- Links the hip structure to the wearer's waist and chest straps, on the left flank.
- Datum: midway between the hip axes. X to the left, Y rearward, Z up.
- Outer side: bolts to a spacer face at X 185 with six M5 screws, at Y −18, 36 and 114, each at Z 110 and 142.
- Inner side: padding and the wearer begin at X 180.
- Straps: 50 mm webbing, centred at Z 134 (waist) and Z 235 (chest). Forward of Y −32 they run inward at 40° to the Y axis. Each is held by two 4 mm rivets, 26 mm apart in height.
- Load: 87 N·m about X, taken as a couple between the two straps.
- Worn indoors against clothing, so no sharp corners.
- 60 needed each year.

Only 5 mm lies between padding and spacer, so this is a sheet part: 5 mm 5052-H32, laser-cut and bent once.

- **Lip:** the front edge folds 40° inward, in line with the straps. The webbing lies flat on it, and the rivets work in shear.
- **Load:** 87 N·m over 101 mm is 861 N at a strap. As the strap runs at 40°, it also pulls inward with 861 × tan 40° = 722 N at the chest, 83 mm above the level Z 152. The blade is 94 mm wide there, so it sees 153 MPa even without help from the lip. 5052-H32 yields near 190.
- **Taper:** the moment falls toward the chest strap, so the rear edge slopes forward from Y 62 at Z 152 to Y 4 at the top, Z 300.
- **Holes:** 5.5 mm for the M5 screws, two of them close behind the lip where the pull comes in. A window lightens the area between the rear screws.
- Free corners are rounded to 10 mm.

The model, in build123d:

```python
"""Side frame left."""

import cmath
import math
from build123d import *

LEFT, RIGHT = 1, -1
SIDES = {LEFT: "left", RIGHT: "right"}
WIDTH = 360
RIVET_HOLE = 4.2
ARM_FRONT = -32
FRAME_T, FRAME_Z, FRAME_TOP, FRAME_BACK, FRAME_FOLD, FRAME_LIP = 5, 100, 300, 124, 40, 36
FRAME_SCREWS, FRAME_FRONT_SCREWS = ([(y, z) for y in ys for z in (110, 142)] for ys in ((36, 114), (-18,)))
FRAME_SHOULDER, FRAME_PEAK = (62, 152), 4
WAIST_BELT = (68, 200)
CHEST_BELT = (202, 268)
WAIST_STRAP_Z, CHEST_STRAP_Z = sum(WAIST_BELT) / 2, sum(CHEST_BELT) / 2
STRAP_RIVET_AT = 24
STRAP_RIVET_PITCH = 26
DOWN = (Align.CENTER, Align.CENTER, Align.MAX)


def polar(r, angle):
    return r * math.cos(math.radians(angle)), r * math.sin(math.radians(angle))


def above(z):
    return Plane.XY.offset(z)


def facing(normal, *points):
    """A place at each point, with Z along the normal."""
    return [Location(Plane(p, z_dir=normal)) for p in points]


def holes(places, d, depth, counterbore=None, countersink=None):
    """Holes into the piece under way, down from each place."""
    with Locations(*places):
        Cylinder(d / 2, depth, align=DOWN, mode=Mode.SUBTRACT)
        if counterbore:
            Cylinder(counterbore[0] / 2, counterbore[1], align=DOWN, mode=Mode.SUBTRACT)
        if countersink:
            Cone(d / 2, countersink / 2, (countersink - d) / 2, align=DOWN, mode=Mode.SUBTRACT)


def stretches(course):
    """A course as straights and bends: (start, heading, length, turn), with points as complex numbers."""
    spots = [complex(*p[:2]) for p in course]
    at, out = spots[0], []
    for k in range(1, len(spots)):
        heading = (spots[k] - spots[k - 1]) / abs(spots[k] - spots[k - 1])
        turn, radius = (cmath.phase((spots[k + 1] - spots[k]) / heading), course[k][2]) if k < len(spots) - 1 else (0, 0)
        setback = radius * math.tan(abs(turn) / 2)
        start = spots[k] - heading * setback
        if abs(start - at) > 1e-6:
            out.append((at, heading, abs(start - at), 0))
        if turn:
            out.append((start, heading, radius * abs(turn), turn))
            at = spots[k] + heading * cmath.exp(1j * turn) * setback
    return out


def along(stretch, part, aside=0.0):
    """The point at that part of a stretch, so far to its left."""
    start, heading, length, turn = stretch
    swung = cmath.exp(1j * turn * part)
    p = start + heading * ((swung - 1) * length / (1j * turn) if turn else length * part) + 1j * heading * swung * aside
    return p.real, p.imag


def ribbon(course, thickness, plane=Plane.XY):
    """The section of a sheet that follows a course."""
    parts, half = stretches(course), thickness / 2
    with BuildSketch(plane) as sketch:
        with BuildLine():
            for aside in (half, -half):
                for s in parts:
                    if s[3]:
                        ThreePointArc(*[along(s, t, aside) for t in (0, 0.5, 1)])
                    else:
                        Line(along(s, 0, aside), along(s, 1, aside))
            Line(along(parts[0], 0, half), along(parts[0], 0, -half))
            Line(along(parts[-1], 1, half), along(parts[-1], 1, -half))
        make_face()
    return sketch.sketch


def panel(x0, x1, y0, y1, r=0, mode=Mode.ADD):
    """A rectangle between these limits in the sketch under way."""
    with Locations(((x0 + x1) / 2, (y0 + y1) / 2)):
        if r:
            RectangleRounded(abs(x1 - x0), abs(y1 - y0), r, mode=mode)
        else:
            Rectangle(abs(x1 - x0), abs(y1 - y0), mode=mode)


def end_corners(part, point, thickness):
    """The two short edges across a sheet at the end of its course."""
    return [e for e in part.edges() if abs(e.length - thickness) < 0.01 and math.dist((e.center().X, e.center().Y), point[:2]) < 0.01]


def frame_screws(x, side=LEFT, screws=FRAME_SCREWS):
    return facing((-side, 0, 0), *[(side * x, y, z) for y, z in screws])


def frame_lip(at, out=0.0):
    """A point so far along the side frame's folded lip, and so far outside its middle."""
    ahead, inward = polar(1, FRAME_FOLD)
    return (WIDTH + FRAME_T) / 2 - at * inward + out * ahead, ARM_FRONT - at * ahead - out * inward


def lip_rivets(z, out, side=LEFT):
    (x, y), (across, ahead) = frame_lip(STRAP_RIVET_AT, out), polar(1, FRAME_FOLD)
    return facing((side * across, -ahead, 0), *[(side * x, y, z + s * STRAP_RIVET_PITCH / 2) for s in SIDES])


FRAME_COURSE = [(frame_lip(0)[0], FRAME_BACK), (*frame_lip(0), 9), frame_lip(FRAME_LIP)]
side = LEFT

with BuildPart() as frame:
    extrude(ribbon(FRAME_COURSE, FRAME_T, above(FRAME_Z)), FRAME_TOP - FRAME_Z, dir=(0, 0, 1))
    with BuildSketch(Plane.YZ.offset(WIDTH / 2)) as cut:  # a solid blade that tapers to the chest strap
        Polygon(FRAME_SHOULDER, (FRAME_BACK, FRAME_SHOULDER[1]), (FRAME_BACK, FRAME_TOP), (FRAME_PEAK, FRAME_TOP), align=None)
        fillet(cut.vertices().sort_by_distance((*FRAME_SHOULDER, 0))[0], 30)
        panel(52, 102, 113, 139, 10)
    extrude(amount=FRAME_T, mode=Mode.SUBTRACT)
    fillet([e for y in (FRAME_PEAK, FRAME_BACK) for e in end_corners(frame, (FRAME_COURSE[0][0], y), FRAME_T)] + end_corners(frame, FRAME_COURSE[-1], FRAME_T), 10)
    holes(frame_screws(WIDTH / 2, screws=FRAME_SCREWS + FRAME_FRONT_SCREWS), 5.5, FRAME_T)
    holes(lip_rivets(WAIST_STRAP_Z, 3) + lip_rivets(CHEST_STRAP_Z, 3), RIVET_HOLE, 6)
    if side == RIGHT:
        mirror(about=Plane.YZ, mode=Mode.REPLACE)

result = frame.part
```
